- Side member of a movable set of boarding steps. It rises at 68° from the floor and goes on above the landing as a guard.
- Datum: the floor. The steps' full height is 1,830 mm, including an 8 mm rubber foot below and an 8 mm cap on top.
- Treads meet its inner face at heights of 200, 400 and 600 mm, and a landing at 800 mm. They are 400 mm long between the two side members.
- A handrail lies against the outer face. Its M6 bolts sit in pairs, 36 mm apart across the member, 700 and 1,880 mm up its slope from the lower end.
- A rear stay meets its edge on the landing's side at 1,500 mm height. A link to that stay takes one M6 bolt at 1,100 mm height.
- Load: a climber of 900 N. One person moves the steps by hand.
- 20 a year.

The steps are moved for every ride, so weight counts more than strength. I use 25 × 80 × 2 mm box tube in 6061-T6, with the 80 mm side standing against the bending.

Between foot and landing the member is 854 mm long. The climber's weight across it is 900 × cos 68° = 337 N. If one side takes it all, the moment is 337 × 0.854 / 4 = 72 N m and the stress 72,000 / 7,190 = 10 MPa. The depth is useful mainly because it gives the treads a long weld and the bolt pairs room.

The length is (1,830 − 16) / sin 68° = 1,956 mm. Both ends are sawn 22° off square, so foot and cap sit level. Five 6.6 mm holes go through both walls. There are no handed features, so one saw and drill setup makes both sides.

The model, in build123d:

```python
"""Step stringer. z runs up its slope from the middle of its lower end, which stands 8 mm above the floor; +y points to the landing's side."""

import math
from collections import namedtuple
from build123d import *

UP, DOWN = (0, 0, 1), (0, 0, -1)
COARSE = {3: 0.5, 4: 0.7, 5: 0.8, 6: 1, 8: 1.25, 10: 1.5, 12: 1.75, 16: 2, 20: 2.5}  # ISO 261 pitches
LEAD_IN = 0.5  # chamfer on turned edges and seats
WELD_GAP = 0.1  # root gap at notched tube ends
Bore = namedtuple("Bore", "kind d at along depth through pitch")  # kind: drill, ream, tap, sink or seat
Stock = namedtuple("Stock", "section length start end holes notches", defaults=((0, 0), (0, 0), (), ()))  # along z; ends as (mitre, bevel)


def sin(degrees):
    return math.sin(math.radians(degrees))


def tan(degrees):
    return math.tan(math.radians(degrees))


def grid(xs, ys):
    return [(x, y) for x in xs for y in ys]


def both(size):
    return (-size, size)


def holes(kind, d, spots, z, depth, through=True, along=DOWN, pitch=None):
    """Like holes from the level z, or from a plane into the metal behind it."""
    if isinstance(z, Plane):
        return [Bore(kind, d, z.from_local_coords(spot), -z.z_dir, depth, through, pitch or COARSE.get(d)) for spot in spots]
    return [Bore(kind, d, Vector(*spot, z), Vector(along), depth, through, pitch or COARSE.get(d)) for spot in spots]


def box_tube(w, h, wall):
    return {"type": "box", "w": w, "h": h, "wall": wall, "r": 1.5 * wall}


STEP_SLOPE = 68
GUARD_Z = 1830
STEP_PAD = 8
STEP_SECTION = box_tube(25, 80, 2)


def through_steps(spots):
    """Bolt holes across a stringer or stay, as (along it, toward the climber)."""
    return holes("drill", 6.6, spots, Plane((STEP_SECTION["w"] / 2, 0, 0), x_dir=UP, z_dir=(1, 0, 0)), STEP_SECTION["w"])


HANDRAIL_ENDS = (700, 1880)
LINK_Z = 1100
HANDRAIL_BOLTS = grid(HANDRAIL_ENDS, both(18))
STRINGER = Stock(STEP_SECTION, (GUARD_Z - 2 * STEP_PAD) / sin(STEP_SLOPE), (0, 90 - STEP_SLOPE), (0, 90 - STEP_SLOPE), through_steps(HANDRAIL_BOLTS + [((LINK_Z - STEP_PAD) / sin(STEP_SLOPE), 0)]))


def rod(d, start, along, length):
    return Solid.make_cylinder(d / 2, length, Plane(start, z_dir=along))


def mouth_of(kind, d):
    """The depth of a countersink for an ISO 10642 head, or of a lead-in."""
    return 1.12 * {6.6: 6, 9: 8}[d] - d / 2 if kind == "sink" else LEAD_IN


def drill(bores):
    """Cuts the holes out of the piece in hand. Blind threads have three pitches of core hole under them."""
    cuts = []
    for b in bores:
        cuts.append(rod(b.d, b.at - b.along * 0.01, b.along, b.depth + 0.01))
        if b.kind == "tap" and not b.through:
            cuts.append(rod(b.d - b.pitch, b.at, b.along, b.depth + 3 * b.pitch))
        if b.kind in ("drill", "ream") and not b.through:
            cuts.append(Solid.make_cone(b.d / 2, 0, 0.3 * b.d, Plane(b.at + b.along * b.depth, z_dir=b.along)))
        if b.kind in ("sink", "seat", "ream"):
            mouth = mouth_of(b.kind, b.d)
            cuts.append(Solid.make_cone(b.d / 2 + mouth, b.d / 2 - 0.2, mouth + 0.2, Plane(b.at, z_dir=b.along)))
    if cuts:
        add(cuts, mode=Mode.SUBTRACT)


def notch(notches):
    """Fits a tube's end to the tubes that it meets: each is (point on the axis, way, diameter)."""
    for centre, along, d in notches:
        add(rod(d + 2 * WELD_GAP, centre - along * 150, along, 300), mode=Mode.SUBTRACT)


def section_face(section):
    with BuildSketch() as sketch:
        if "d" in section:
            Circle(section["d"] / 2)
            if "wall" in section:
                Circle(section["d"] / 2 - section["wall"], mode=Mode.SUBTRACT)
        elif section["type"] == "box":
            RectangleRounded(section["w"], section["h"], section["r"])
            RectangleRounded(section["w"] - 2 * section["wall"], section["h"] - 2 * section["wall"], section["r"] - section["wall"], mode=Mode.SUBTRACT)
        else:
            Rectangle(section["w"], section["h"])
    return sketch.sketch


stock = STRINGER

section = Pos(0, 0, -200) * section_face(stock.section)
with BuildPart() as bar:
    extrude(section, amount=stock.length + 400)
    for z, (mitre, bevel), keep in ((0, stock.start, Keep.TOP), (stock.length, stock.end, Keep.BOTTOM)):
        split(bisect_by=Plane((0, 0, z), z_dir=(-tan(mitre), -tan(bevel), 1)), keep=keep)
    notch(stock.notches)
    drill(stock.holes)

result = bar.part
```
